Behind the filter wheel of a darkroom cabinet lies a bay with louvres and a control board. An upright partition must keep the louvres' daylight away from the wheel and the lens. Distances are from the cabinet's rear face.

- It closes the space between side walls 397 mm apart and between ceiling and roof, 177.5 mm, and is welded to all four.
- Its front face stands at 74 mm. The wheel's rim turns at 77.5 mm, and a bead of sealant is run round the edge of that face.
- On the right wall, 4.2 mm standoffs for the board stand at 52 mm. The board's front edge is at 66 mm.
- A cable passes through a grommet for a 12 mm hole, 120 mm right of the centre line seen from behind and 124 mm above the ceiling.
- No load but its own weight and some cables; dry air.
- 300 a year.

Light is the only thing this partition has to stop, so it is a plain sheet with a rim to weld by. I cut it by laser from 1.5 mm DC01, fold it, weld it in and powder-coat it with the cabinet.

All four flanges point to the rear. The side toward the wheel is then one flat face, round which sealant can be run in a single plane.

The flanges are 16 mm deep and end 58 mm from the cabinet's rear. The board's standoffs reach to 54.1 mm, so flanges of 20 mm would touch them. Past the bend there are 13 mm of flat to weld.

Outside, the pan measures 397 x 177.5 mm, the full size of the space. What gaps remain at the rounded edges and corners are left to the sealant. The one hole is 12 mm, for a grommet that closes round the cable.

CAD program (build123d, mm):

```python
"""Bulkhead. Keeps the light of the louvres out of the chamber.

The origin is the middle of the front face; seen from behind, x points right and y up, and z points to the rear.
"""

from build123d import *

WIDTH, HEIGHT, FOOT = 400, 635, 10
SHEET = 1.5
TOP = FOOT + HEIGHT
INSIDE = WIDTH - 2 * SHEET
ROOF_LIP = 16
CEILING_Z = 466
BULKHEAD_Y = 74
UP = (0, 0, 1)
RIGHT = (1, 0, 0)
FRONT = (0, 1, 0)
REAR = (0, -1, 0)
ON = (Align.CENTER, Align.CENTER, Align.MIN)
ONWARD = (Align.CENTER, Align.MIN, Align.MIN)
BOTH = (1, -1)
CUT = Mode.SUBTRACT


def at(x, y, z, normal=UP, along=None):
    """A place whose z axis is normal and whose x axis is along."""
    return Plane((x, y, z), x_dir=along or (FRONT if normal[0] else RIGHT), z_dir=normal).location


BULKHEAD = at(0, BULKHEAD_Y, (CEILING_Z + TOP - SHEET) / 2, REAR)
GROMMETS = [at(s * 140, 38, CEILING_Z) for s in BOTH] + [at(120, BULKHEAD_Y, 590, FRONT)]


def holes(home, places, d, reach=6):
    """Round holes through the piece that stands at home."""
    with Locations(*[home.inverse() * place for place in places]):
        Cylinder(d / 2, 2 * reach, mode=CUT)


def bend(length, t, angle=90):
    """The curved metal of a bend that starts on the x axis and runs toward +y."""
    with BuildPart() as curve:
        with BuildSketch(Plane.XZ):
            Rectangle(length, t, align=(Align.CENTER, Align.MIN))
        revolve(axis=Axis((0, 0, 2 * t), RIGHT), revolution_arc=angle)
    return curve.part


def past_bend(t, angle=90):
    return Pos(0, 0, 2 * t) * Rot(angle, 0, 0) * Pos(0, 0, -2 * t)


def tray(w, d, t, **flanges):
    """A sheet of w x d outside, with flanges (height, length) folded up at its edges N, S, E and W."""
    lost = {side: 2 * t * (side in flanges) for side in "NSEW"}
    flat_w, flat_d = w - lost["E"] - lost["W"], d - lost["N"] - lost["S"]
    with BuildPart() as sheet:
        with Locations(((lost["W"] - lost["E"]) / 2, (lost["S"] - lost["N"]) / 2)):
            Box(flat_w, flat_d, t, align=ON)
        for side, (height, length) in flanges.items():
            reach, span = (d, flat_w) if side in "NS" else (w, flat_d)
            edge = Rot(0, 0, 90 * "NWSE".index(side)) * Pos(0, reach / 2 - 2 * t)
            add(edge * bend(min(length, span), t))
            with Locations(edge * past_bend(t)):
                Box(length, height - 2 * t, t, align=ONWARD)
    return sheet.part


def pan(w, d, t, height):
    """A tray whose four flanges close at the corners."""
    long, short = (height, w - 2 * t - 0.4), (height, d - 2 * t - 0.4)
    return tray(w, d, t, N=long, S=long, E=short, W=short)


with BuildPart() as bulkhead:
    add(pan(INSIDE, TOP - SHEET - CEILING_Z, SHEET, ROOF_LIP))
    holes(BULKHEAD, GROMMETS[2:], 12)

result = bulkhead.part
```
